Where a distribution board has no breaker, the window in its front panel needs closing. The electrician takes a piece of this part, as long as the gap, and presses it in from the front by hand.

The window is 46 mm high, in a panel 2 mm thick. Measured from the window's centreline, stiffening ribs start 24.9 mm up and down behind the panel and run 5 mm back. In front the panel is flat for at least 55 mm each way. Modules are 18 mm wide, and gaps come in half modules up to four modules per piece; no cutting tool should be needed.

Once in, it must stay when a finger presses with 50 N on a single module. Behind it is live wiring, so the plastic has to insulate and resist flame. We pack two with each board, 60,000 a year.

The strip is eight half modules, 9 mm each, moulded in ABS V0 as one piece 72 long. They are joined by a 0.6 web with a groove at every joint, so any length snaps off by hand.

The face is 49 high and laps the window by 1.5 at each edge. Behind it every half module has two legs with barbs that reach 1.1 past the edge, yet stay 0.8 clear of the panel's ribs. The legs are too short to bend, so the face bows instead: one side is hooked in, then the other pressed home. About 30 N a module is expected, to be tested.

The face is only 1.2 thick so that it can bow. A ridge 1.6 high at the middle of each half module carries the finger and runs out short of the legs. The worst section is 14 mm from the middle: 25 x 9 / (2 x 7 x 1.56² / 6) = 40 MPa. That is close to yield, so it needs a test as well.

The model, in CadQuery:

```python
"""Blanking strip."""

import math

import cadquery as cq

WALL, THIN, RIB, WEB = 2, 1.6, 1.2, 0.6  # wall thicknesses
DRAFT = 1
PLAY = 0.25
SCORE = 1
MODULE = 18
WINDOW_H = 46
SCORE_FLANK = 12
BLANK_MODULES, BLANK_H, BLANK_PLAY, BLANK_BARB, BLANK_LEAD = 4, 49, 0.1, 1.1, 5
RIDGE_L, RIDGE_H = 36, 1.6  # behind the blanking strip's face
HOOK_Z = -WALL - PLAY

edge, tip = WINDOW_H / 2 - BLANK_PLAY, HOOK_Z - BLANK_LEAD
barb = WINDOW_H / 2 + BLANK_BARB

# Half modules that break off a web, each with two barbs for the DIN 43880 window; the face bows to let them in
legs = (
    cq.Workplane("YZ")
    .polyline(
        [
            (edge, 0),
            (edge - THIN, 0),
            (edge - RIB - PLAY, tip),
            (edge - PLAY, tip),
            (barb, HOOK_Z - WEB),
            (barb, HOOK_Z),
            (edge, HOOK_Z),
        ]
    )
    .close()
    .extrude(MODULE / 2, both=True)
    .mirror("XZ", union=True)
)
# A ridge bears a finger's push and runs out short of the legs
ridge = (
    cq.Workplane("YZ")
    .polyline([(-RIDGE_L / 2, 0), (0, -RIDGE_H), (RIDGE_L / 2, 0)])
    .close()
    .extrude(MODULE / 2, both=True)
)

# The legs and the ridge narrow by the draft toward the tip
base_x = (MODULE / 2 - WALL) / 2
tip_x = base_x + tip * math.tan(math.radians(DRAFT))
drafted = (
    cq.Workplane("XZ")
    .polyline([(-base_x, 0), (base_x, 0), (tip_x, tip), (-tip_x, tip)])
    .close()
    .extrude(BLANK_H / 2, both=True)
)
half = legs.union(ridge).intersect(drafted).val()
halves = (
    cq.Workplane("XY")
    .rarray(MODULE / 2, 1, 2 * BLANK_MODULES, 1)
    .eachpoint(lambda loc: half.moved(loc))
)

web = cq.Workplane("XY").box(
    BLANK_MODULES * MODULE, BLANK_H, WEB, centered=(True, True, False)
)
faces = (
    cq.Workplane("XY", origin=(0, 0, WEB))
    .rarray(MODULE / 2, 1, 2 * BLANK_MODULES, 1)
    .rect(MODULE / 2 - SCORE, BLANK_H)
    .extrude(RIB - WEB, taper=SCORE_FLANK)
)

result = web.union(halves).union(faces)
```
